Please design the barrel of a small air cylinder, which also bolts it down. We need 10,000 a year.

Datum: centre of the front end face; x rearward, z up, y toward the air side.

- Piston: 10 mm bore; its seal is 10.2 mm free and must not cross a sharp hole. Spigot noses face each other 31.6 mm apart.
- Cover spigots: 10.96 mm across, 3.2 mm long, each with a 9 x 1 O-ring.
- Cover screws, M3, 5.2 mm deep: front (y, z) = (−9, 4), (9, −4); rear (−9, −4), (9, 4).
- Dowels 3 x 8, 2.5 mm proud: front (−8.5, −3.5), rear (−8.5, 3.5).
- Plate at z = −7; M3 cap screws from above at x = 11, y = ±8.
- Bracket on top, M3: (x, y) = (17.5, −7.5), (27.5, 7.5).
- Two M5 fittings, 10 mm across flats, 4 mm thread.

Pressure is 7 bar, proof 10.5. Stay within 27 x 16 mm and keep it light.

The spigots and the gap between them set the length: 31.6 + 2 × 3.2 = 38 mm. Counterbores of 6.2 mm at y = ±8 need 22.2 mm, so the block is 24 mm wide. With the axis 7 mm up it is 14 mm high.

The section is constant, so I saw it from hollow 6063-T6 extrusion and machine the holes from four faces. The bore is honed after reaming.

Each end opens to an 11 mm seat, 4.8 mm deep, with a 30° cone into the bore. A 1.2 mm drilling 4 mm from the end feeds air there, behind the spigot and clear of the passing seal.

The ports sit 4.5 mm from each end. At z = 0 their threads would touch those of the cover screws, so each moves 1 mm away, which leaves 1.0 mm. A fitting still clears the plate by 0.2 mm. The wall between mounting hole and bore is 1.3 mm, and proof pressure puts about 4 MPa in it.

The part in CadQuery (millimetres):

```python
"""Body. Extruded block. The bore runs along X from the front face."""

import math
import cadquery as cq

BORE = 10
M3 = (3, 0.5, 2.5)
M5 = (5, 0.8, 4.2)
M3_CLEAR = 3.4  # ISO 273 medium
DRILL_POINT = 140
THREAD_MOUTH = 0.2
LEAD_IN = 0.3
SEAL_LEAD = 30  # lead-in angle of the bore and its seats
BODY_L = 38
BODY_W = 24
BODY_H = 14
BODY_CORNER = 0.4
SEAT_D, SEAT_DEPTH = 11, 4.8  # each end is bored wider for its spigot, so the piston seal passes clear of the feed hole
SEAT_MOUTH = 0.3  # lead-in for the O-rings
MOUNT_X = 11
MOUNT_PITCH = 16
MOUNT_SINK_D = 6.2  # takes an ISO 4762 M3 head
MOUNT_SINK_DEPTH = 3.3
MOUNT_SINK_BLEND = 0.5
SENSOR_X = (17.5, 27.5)
SENSOR_PITCH = 15
SENSOR_THREAD, SENSOR_DRILL = 4, 5  # depths
SCREW_Y, SCREW_Z = 9, 4
SCREW_THREAD, SCREW_DRILL = 6, 6.8  # depths
PORT_X = 4.5  # M5 x 0.8 ports for gasketed fittings on the air side (+y), from each end
PORT_SHIFT = 1  # away from the cover screw beside each port; a fitting 10 across flats still turns above the mounting face
PORT_THREAD, PORT_DRILL = 4.5, 5.7  # depths for a fitting's 4 long thread less its gasket, with a flat floor
FEED_D, FEED_X = 1.2, 4  # drilling from each port into its seat, between spigot and bore
DOWEL_D, DOWEL_L, DOWEL_PROUD = 3, 8, 2.5  # ISO 2338 3 x 8, pressed into each end to clock its cover
DOWEL_CORE, DOWEL_DRILL = 2.8, 6.2  # size and depth drilled before reaming
DOWEL_AT = (8.5, -3.5)  # in the free corner on the side away from the ports
MOUNT_HOLES = [(MOUNT_X, side * MOUNT_PITCH / 2) for side in (-1, 1)]
SENSOR_HOLES = [(x, side * SENSOR_PITCH / 2) for x, side in zip(SENSOR_X, (-1, 1))]
SCREW_HOLES = [(side * SCREW_Y, side * SCREW_Z) for side in (1, -1)]  # on either end, seen from outside
PORTS = [(PORT_X, PORT_SHIFT), (BODY_L - PORT_X, -PORT_SHIFT)]  # x, z
FEEDS = [(FEED_X, PORT_SHIFT), (BODY_L - FEED_X, -PORT_SHIFT)]
FRONT_FACE = cq.Plane(origin=(0, 0, 0), xDir=(0, -1, 0), normal=(-1, 0, 0))
REAR_FACE = cq.Plane(origin=(BODY_L, 0, 0), xDir=(0, -1, 0), normal=(1, 0, 0))
TOP_FACE = cq.Plane(origin=(0, 0, BODY_H / 2), xDir=(1, 0, 0), normal=(0, 0, 1))
PORT_FACE = cq.Plane(origin=(0, BODY_W / 2, 0), xDir=(1, 0, 0), normal=(0, 1, 0))


def tan(degrees):
    return math.tan(math.radians(degrees))


def point_length(d, angle=DRILL_POINT):
    """Length of a drill's point."""
    return d / 2 / tan(angle / 2)


def revolved(points):
    """Solid of the half section through (radius, z) points, revolved about Z."""
    return cq.Workplane("XZ").polyline(points).close().revolve(360, (0, 0), (0, 1))


def tapped_hole(thread, thread_depth, drill_depth, flat=False):
    """The room of a blind tapped hole with a countersunk mouth, from z = 0 down."""
    d, _, core = thread
    return revolved([
        (0, 0), (d / 2 + THREAD_MOUTH, 0), (d / 2, -THREAD_MOUTH), (d / 2, -thread_depth),
        (core / 2, -thread_depth), (core / 2, -drill_depth), (0, -drill_depth - (0 if flat else point_length(core)))])


def spigot_seat():
    """The room at each end of the bore, from z = 0 down: mouth, seat, and the cone that leads the piston in."""
    r = SEAT_D / 2
    return revolved([
        (0, 0), (r + SEAT_MOUTH, 0), (r, -SEAT_MOUTH / tan(SEAL_LEAD)), (r, -SEAT_DEPTH), (0, -SEAT_DEPTH - r / tan(SEAL_LEAD))])


def dowel_seat():
    """The room of a drilled and reamed blind hole, from z = 0 down."""
    r, core_r, depth = DOWEL_D / 2, DOWEL_CORE / 2, DOWEL_L - DOWEL_PROUD
    return revolved([
        (0, 0), (r + LEAD_IN, 0), (r, -LEAD_IN), (r, -depth), (core_r, -depth), (core_r, -DOWEL_DRILL),
        (0, -DOWEL_DRILL - point_length(DOWEL_CORE))])


def mount_hole():
    """The room of a through hole and its counterbore, from z = 0 down."""
    r, sink_r = M3_CLEAR / 2, MOUNT_SINK_D / 2
    return (
        revolved([
            (0, 0), (sink_r, 0), (sink_r, -MOUNT_SINK_DEPTH), (r + LEAD_IN, -MOUNT_SINK_DEPTH), (r, -MOUNT_SINK_DEPTH - LEAD_IN),
            (r, -BODY_H), (0, -BODY_H)])
        .edges("%CIRCLE").edges(cq.selectors.RadiusNthSelector(-1)).edges("<Z")
        .fillet(MOUNT_SINK_BLEND)
    )


def placed(tool, face, points):
    """Copies of a tool at points on a face."""
    return cq.Workplane(face).pushPoints(points).eachpoint(lambda loc: tool.val().moved(loc), useLocalCoordinates=True)


seat, dowel_hole, counterbored_hole = spigot_seat(), dowel_seat(), mount_hole()
screw_hole = tapped_hole(M3, SCREW_THREAD, SCREW_DRILL)
sensor_hole = tapped_hole(M3, SENSOR_THREAD, SENSOR_DRILL)
port = tapped_hole(M5, PORT_THREAD, PORT_DRILL, flat=True)
body = (
    cq.Workplane("YZ")
    .rect(BODY_W, BODY_H)
    .extrude(BODY_L)
    .edges("|X")
    .fillet(BODY_CORNER)
    .cut(cq.Workplane("YZ").circle(BORE / 2).extrude(BODY_L))
)
for face in (FRONT_FACE, REAR_FACE):
    body = (
        body.cut(placed(seat, face, [(0, 0)]))
        .cut(placed(screw_hole, face, SCREW_HOLES))
        .cut(placed(dowel_hole, face, [DOWEL_AT]))
    )
body = (
    body.cut(placed(counterbored_hole, TOP_FACE, MOUNT_HOLES))
    .cut(placed(sensor_hole, TOP_FACE, SENSOR_HOLES))
    .cut(placed(port, PORT_FACE, [(x, -z) for x, z in PORTS]))
    .cut(cq.Workplane(PORT_FACE).pushPoints([(x, -z) for x, z in FEEDS]).circle(FEED_D / 2).extrude(-BODY_W / 2))
)

result = body
```
